- Front support of a 2.2 kg cleaning robot. It rolls in a fork that swivels freely.
- Pin: steel, 2 mm diameter, 20 mm long, its axis 9 mm above the floor. It snaps into the fork's cheeks from below and comes out with the roller.
- Fork: cheeks 16.6 mm apart at the pin; its roof is 11.5 mm above the pin.
- Load: up to 11 N, half the robot's weight.
- Speed: 0.28 m/s, with frequent turns on the spot.
- Floors: wood, tile and short carpet, with hair and grit. It must not mark them, and the owner takes it out for cleaning.
- Quantity: 100,000 a year.

The pin's height fixes the diameter at 18 mm. A width of 16 leaves 0.3 at each cheek, which keeps out coarse grit. A hair is under 0.1 thick, so it still gets in and winds round the pin, and the roller must come out to be cleared of it.

A plain cylinder would scrub across its whole width whenever the fork swivels. The roller is therefore a barrel: its ends are 0.5 mm smaller in radius, so on a hard floor it touches only near the middle.

It runs straight on the pin. Over a 2 x 16 mm bearing, 11 N is 0.34 MPa, and at about 300 rpm acetal bears that without a bush or oil. The bore is 2.15, for free running with some dirt in it.

A solid barrel would sink as it cools. Deep ring grooves from both ends leave a hub, a crowned rim and a 2 mm web between them. The mould parts at the crown, so both halves draw freely.

The barrel is no rounder than that because the grooves can't widen inward. With ends 2 mm smaller in radius, a rim 1.3 mm thick at its ends would be 3.5 thick at the crown. The web and the ends would freeze first, so the crown could sink or hold voids just where it runs. With 0.5 mm, the rim is 2 at the crown, as in the web, and 1.3 at the ends, and the roller still touches a hard floor only near its middle.

The model, in FreeCAD:

```python
"""Caster roller. The origin is its middle, on the pin's axis, and z runs along the pin."""

import math
import FreeCAD as App
import Part
from FreeCAD import Vector

SIDES = (1, -1)  # right, left
LEAD = 0.3  # lead-in of bores and spigots
PIN_D = 2.0  # ISO 2338 pins
ROLLER_D = 18.0
ROLLER_W = 16.0


def spun(profile):
    """An (r, z) profile revolved about z."""
    points = [Vector(r, 0, z) for r, z in profile]
    face = Part.Face(Part.makePolygon(points + points[:1]))
    return face.revolve(Vector(0, 0, 0), Vector(0, 0, 1), 360)


def bore(d, z0, z1, lead=LEAD):
    """A hole, d across at its mouth z0, with a lead-in."""
    r, into = d / 2, math.copysign(lead, z1 - z0)
    return spun([(0, z0), (r + lead, z0), (r, z0 + into), (r, z1), (0, z1)])


half, r = ROLLER_W / 2, ROLLER_D / 2
crown = Part.Arc(Vector(r - 0.5, 0, -half), Vector(r, 0, 0), Vector(r - 0.5, 0, half)).toShape()
sides = Part.makePolygon([
    Vector(r - 0.5, 0, half),
    Vector(0, 0, half),
    Vector(0, 0, -half),
    Vector(r - 0.5, 0, -half),
])
profile = Part.Face(Part.Wire([crown] + sides.Edges))
roller = profile.revolve(Vector(0, 0, 0), Vector(0, 0, 1), 360)
for s in SIDES:  # the rim stays as thick at the crown as the web
    roller = roller.cut(spun([(2.8, s * half), (r - 1.8, s * half), (r - 2, s), (3, s)]))
roller = roller.cut(bore(PIN_D + 0.15, half, -half))

result = roller
Part.show(result)
```
